Each wing and winglet of a survey drone slides on and is then kept from sliding off by a metal tab and one M3 screw. This part receives the tab, behind a plywood rib.

Datum: the rib's inner face and the tab's middle plane.
- Tab: 12 mm wide, 1.9 thick, entering 17 mm, with a 3.4 mm hole 10 mm in.
- Screw: M3 x 8 button head, 5.7 mm across, put in from below with the aircraft the right way up.
- Rib: two 2.6 mm holes, 6 mm to each side of the tab's middle and 4.3 above it; at least 2 mm thick.
- Skins lie 7.4 mm above and 7 mm below the tab's middle plane at the tightest place within 19 mm of the rib and 9 mm to each side of the screw.
- Pull on the tab: up to 110 N.
- The screw comes out after every flying day. 240 a year.

The tab should be clamped, not just pinned, or it would rattle. So the socket has two jaws. The screw's head passes the lower jaw through a 6.2 mm hole, bears on the tab itself, and pulls it up against the upper jaw.

Frequent use would wear a thread in plastic, so the upper jaw holds a brass M3 insert, 4 mm long. That jaw is 6.2 mm thick, which leaves about 2 mm of solid plastic between insert and tab.

The slot is 12.4 mm wide and 2.3 high, with a flared mouth so that the tab finds its way in unseen. Two 2.4 mm pegs place the socket on its rib for bonding. In all it reaches 7.2 mm above the tab's middle and 3.2 below.

It is printed in ASA, standing on its closed end.

CAD program (CadQuery, mm):

```python
"""Lock socket. Takes a tab. The screw comes from below, passes the lower jaw and clamps the tab to the upper one, which has an insert. The origin is on the screw."""

import cadquery as cq

BOND = 0.1  # glue line
LOCK_T = 1.9
LOCK_W = 12
LOCK_HOLE = 13
SOCKET_L, SOCKET_W, SOCKET_TOP, SOCKET_JAW, SOCKET_WAY = 19, 18, 7.2, 3.2, 6.2
SOCKET_PEGS, PEG_D = [(-6, 4.3), (6, 4.3)], 2.4  # they locate a socket in its rib: along the chord, height
THICK_RIB = 3
M3_CLEAR = 3.4
INSERT_D = 4

mouth, roof = LOCK_HOLE - THICK_RIB - BOND, LOCK_T / 2 + 0.05
end = mouth - SOCKET_L + 1.6

slot = (
    cq.Workplane("XZ")
    .polyline([(end, -roof - 0.3), (mouth, -roof - 0.3), (mouth, roof + 0.5), (mouth - 2, roof), (end, roof)])
    .close()
    .extrude(LOCK_W / 2 + 0.2, both=True)
)
pegs = (
    cq.Workplane("YZ", origin=(mouth, 0, 0))
    .pushPoints(SOCKET_PEGS)
    .circle(PEG_D / 2)
    .extrude(2)
    .faces(">X")
    .edges()
    .chamfer(0.3)
)

socket = (
    cq.Workplane("XY", origin=(mouth - SOCKET_L / 2, 0, -SOCKET_JAW))
    .box(SOCKET_L, SOCKET_W, SOCKET_TOP + SOCKET_JAW, centered=(True, True, False))
    .cut(slot)
    .cut(cq.Workplane("XY").circle(SOCKET_WAY / 2).extrude(-SOCKET_JAW))
    .cut(cq.Workplane("XY").circle(M3_CLEAR / 2).extrude(SOCKET_TOP))
    .cut(cq.Workplane("XY", origin=(0, 0, SOCKET_TOP)).circle(INSERT_D / 2).extrude(-4))
    .union(pegs)
)

result = socket
```
